- Lines a plastic drive tray and drains static from the drive's mount to the chassis before the plug touches.
- Datum (mm): x forward from the drive's connector end, y from the tray's middle, z up from its underside.
- Rails on both sides, inner faces at y = ±51.25. The drive or its pan needs 102.2 clear between them, and z up to 26.1. Tray top: z = 26.7.
- Chassis walls at y = ±54.25; the tray may shift 0.3 either way. Rail windows for contact: 12 × 4.8 at x = 49.3 and 118, z = 18. For the springs' roots, the rail's inner side is hollowed 4.8 high and at least 1.6 deep, from each window's middle to 9.6 nearer the connector end.
- Rail windows for holding: 7.5 × 3.5 at x = 20.5, 79.5 and 138.5, z = 17.4, each with a ledge 1.9 deep.
- Drive screws at x = 28.5, 70.1 and 130.1, z = 19.75.
- A metal vent wall has its back at x = 150.8 and must be earthed too.
- A latch claw needs x over 148, y over 44.5, z 9.4 to 19.5.
- 100,000 a year.

Only 0.15 mm a side is left between rail and drive room, and the part must spring. That asks for hard 301 stainless strip of that thickness, from a progressive die.

It is a web with two legs. The web is cut away over the drive, leaving a U open to the rear. The legs fold along the grain, so their inside radius is six thicknesses, 0.9 mm; the other tight bends have four.

Two springs lanced from each leg pass through the rail's windows and stand 0.84 mm proud. With 0.6 mm of gap on one side they still touch by 0.24. Three tabs a side go through the rail and fold round its ledges, so no fastener is needed.

Slots split the front edge into separate lips. The two outer ones reach 6.5 mm down, so that they can spring further and bear on the vent wall wherever the shield lies in its play. Square lips would touch it without force and part from it when the shield lies back. So the die leaves them short of square, the short ones by 5° and the two outer ones by 10°, which puts the free outer tips 1.1 mm past the wall's back. The model shows the lips free; the wall presses them about square. The right leg is notched for the claw.

The model, in FreeCAD:

```python
"""Shield. Web and legs. The six tabs stand straight out until the rails are on."""

import FreeCAD as App
import Part
from FreeCAD import Vector
from math import copysign, cos, radians, sin, tan

HEIGHT = 26.7
DRAFT = 0.75
PLAY = 0.2
DRIVE_L, BASE_Z = 147, 26.1
ROOM_W = 101.6 + 0.6
SIDE_HOLES, HOLE_Z = (28.5, 70.1, 130.1), BASE_Z - 6.35
CLEAR_D = 3.8
WALL_HOLE, WALL_HOLE_D = (8.5, 16.7), 4
SHIELD_T = 0.15
RAIL_Y, RAIL_T = ROOM_W / 2 + SHIELD_T, 2.7
SIDE_Y = RAIL_Y + RAIL_T
TABS_X, TAB_Z, TAB_WINDOW = (20.5, 79.5, 138.5), 17.4, (7.5, 3.5)
LEDGE_T = 1.9
TONGUES_X = (49.3, 118)
TONGUE_Z = 18
BEZEL_X = 151
SHIELD_R, LEG_R, LANCE_GAP = 4 * SHIELD_T, 6 * SHIELD_T, 0.5  # the legs fold along the grain
FOLD, LEG_FOLD = SHIELD_R + SHIELD_T, LEG_R + SHIELD_T
WEB_X, OPENING_X, OPENING_W, LEAD_IN = (5, 149.6), 132.5, 81, 6
LEG_Z = 10.2
LIPS_W = 88
LIP_L, LIP_FREE = 1.2, 5  # a free lip is this many degrees short of square, so that it springs against the vent wall
FINGERS_Y, SLOT_X, SLOT_W, SLOT_R = [18.4 * i for i in range(-2, 3)], 140.6, 6, 1.5
END_LIP_W = (LIPS_W - SLOT_W) / 2 - FINGERS_Y[-1]
END_LIP_L, END_LIP_FREE = 6.5, 10
TONGUE_W, TONGUE_ROOT, TONGUE_SLOT = 4, -9.6, 15  # the long root behind the rail
TONGUE_RUN = [0.4, (10, SHIELD_R), 4.2, (50, SHIELD_R), 1.2, (-78, 2.8), 3.8]
TAB_W, TAB_ROOT, TAB_SLOT = TAB_WINDOW[1] - PLAY, -1.8, 6.6
TAB_RUN = [(90, SHIELD_R), LEDGE_T - 2 * SHIELD_R, (-90, SHIELD_R), 3.2]
WALL_X = BEZEL_X - 0.05 - SHIELD_T
PIVOT = (158, 46.8)
CLAW_Z = (9.7, 19.2)
CLAW_WAY_X, CLAW_WAY_Y, CLAW_WAY_Z = DRIVE_L + 1, 44.5, (CLAW_Z[0] - 0.3, CLAW_Z[1] + 0.3)  # the opening that it swings back into
SLOPE = tan(radians(DRAFT))

XY = App.Rotation()
XZ = App.Rotation(Vector(1, 0, 0), 90)
YZ = App.Rotation(Vector(1, 1, 1), 120)


def run_line(start, run, t=0):
    """The middle line of a strip t thick that follows a run: x, y and heading at the start, then halfway and at the end of each step."""
    (x, y), way = start, 0
    stations = [(x, y, way)]
    for step in run:
        if isinstance(step, tuple):
            angle, r = radians(step[0]), copysign(step[1] + t / 2, step[0])
            cx, cy = x - r * sin(way), y + r * cos(way)
            stations += [(cx + r * sin(a), cy - r * cos(a), a) for a in (way + angle / 2, way + angle)]
        else:
            stations += [(x + d * cos(way), y + d * sin(way), way) for d in (step / 2, step)]
        x, y, way = stations[-1]
    return stations


def strip(plane, start, run, t=SHIELD_T):
    """The section of that strip."""
    stations = run_line(start, run, t)
    right, left = [
        [plane.multVec(Vector(x - d * sin(a), y + d * cos(a), 0)) for x, y, a in stations] for d in (-t / 2, t / 2)
    ]
    edges, last = [], left[0]
    for points, steps in ((right, run), (left[::-1], run[::-1])):
        edges.append(Part.makeLine(last, points[0]))
        for step, begin, middle, end in zip(steps, points[::2], points[1::2], points[2::2]):
            if isinstance(step, tuple):
                edges.append(Part.Arc(begin, middle, end).toShape())
            else:
                edges.append(Part.makeLine(begin, end))
        last = points[-1]
    return Part.Face(Part.Wire(edges))


def claw_way():
    """The open lever's claw lies back in this opening, short of a 3.5-inch drive."""
    back, front, out = CLAW_WAY_X, PIVOT[0], SIDE_Y + 1
    z0, z1 = CLAW_WAY_Z
    lean_back, lean_front = (back - WALL_X) * SLOPE, (front - WALL_X) * SLOPE
    corners = [(back, z0 - lean_back), (front, z0 - lean_front), (front, z1 + lean_front), (back, z1 + lean_back)]
    outline = Part.makePolygon([Vector(x, CLAW_WAY_Y, z) for x, z in corners + corners[:1]])
    return Part.Face(outline).extrude(Vector(0, out - CLAW_WAY_Y, 0))


folded = True

leg_y, web_z = RAIL_Y - SHIELD_T / 2, HEIGHT - SHIELD_T / 2
out, rise, (angle, radius), flat = TAB_RUN
tab = TAB_RUN if folded else [out, rise + radians(-angle) * (radius + SHIELD_T / 2) + flat]
lances = [(TONGUES_X, TONGUE_ROOT, TONGUE_Z, TONGUE_W, TONGUE_SLOT, TONGUE_RUN), (TABS_X, TAB_ROOT, TAB_Z, TAB_W, TAB_SLOT, tab)]

shield = strip(
    App.Placement(Vector(WEB_X[0], 0, 0), YZ),
    (0, web_z),
    [RAIL_Y - LEG_FOLD, (-90, LEG_R), HEIGHT - LEG_FOLD - LEG_Z],
).extrude(Vector(WEB_X[1] - WEB_X[0], 0, 0))
for x, z, d in [(x, HOLE_Z, CLEAR_D) for x in SIDE_HOLES] + [(*WALL_HOLE, WALL_HOLE_D)]:
    shield = shield.cut(Part.makeCylinder(d / 2, SIDE_Y, Vector(x, 0, z), Vector(0, 1, 0)))
for places, root, z, width, slot, run in lances:
    for x in places:
        window = Part.makeBox(slot, SIDE_Y, width + 2 * LANCE_GAP, Vector(x + root, 0, z - width / 2 - LANCE_GAP))
        plane = App.Placement(Vector(0, 0, z - width / 2), XY)
        lance = strip(plane, (x + root, leg_y), run).extrude(Vector(0, 0, width))
        shield = shield.cut(window).fuse(lance)
shield = shield.fuse(shield.mirror(Vector(0, 0, 0), Vector(0, 1, 0))).removeSplitter()

# the lips, drawn free; the short ones are one strip until the slots part them
end_lip_y = (LIPS_W - END_LIP_W) / 2
for y, width, free, length in (
    (0, 2 * FINGERS_Y[-1], LIP_FREE, LIP_L),
    (-end_lip_y, END_LIP_W, END_LIP_FREE, END_LIP_L),
    (end_lip_y, END_LIP_W, END_LIP_FREE, END_LIP_L),
):
    lip = strip(
        App.Placement(Vector(0, y - width / 2, 0), XZ),
        (WEB_X[1], web_z),
        [WALL_X - FOLD - WEB_X[1], (free - 90, SHIELD_R), length],
    ).extrude(Vector(0, width, 0))
    shield = shield.fuse(lip)
shield = shield.removeSplitter()

# opening of the web, and the slots that part the lips
half = OPENING_W / 2
edge = [(WEB_X[0], half + LEAD_IN), (WEB_X[0] + LEAD_IN, half), (OPENING_X, half)]
outline = [(x, -y) for x, y in edge] + edge[::-1]
opening = Part.Face(Part.makePolygon([Vector(x, y, 0) for x, y in outline + outline[:1]])).extrude(Vector(0, 0, HEIGHT))
corners = [e for e in opening.Edges if e.BoundBox.ZLength > HEIGHT / 2 and e.BoundBox.XMin > WEB_X[0] + LEAD_IN / 2]
shield = shield.cut(opening.makeFillet(SLOT_R, corners))
for y in FINGERS_Y:
    slot = Part.makeBox(BEZEL_X - SLOT_X, SLOT_W, HEIGHT, Vector(SLOT_X, y - SLOT_W / 2, 0))
    corners = [e for e in slot.Edges if e.BoundBox.ZLength > HEIGHT / 2 and e.BoundBox.XMax < (SLOT_X + BEZEL_X) / 2]
    shield = shield.cut(slot.makeFillet(SLOT_R, corners))
shield = shield.cut(claw_way()).removeSplitter()

result = shield
Part.show(result)
```
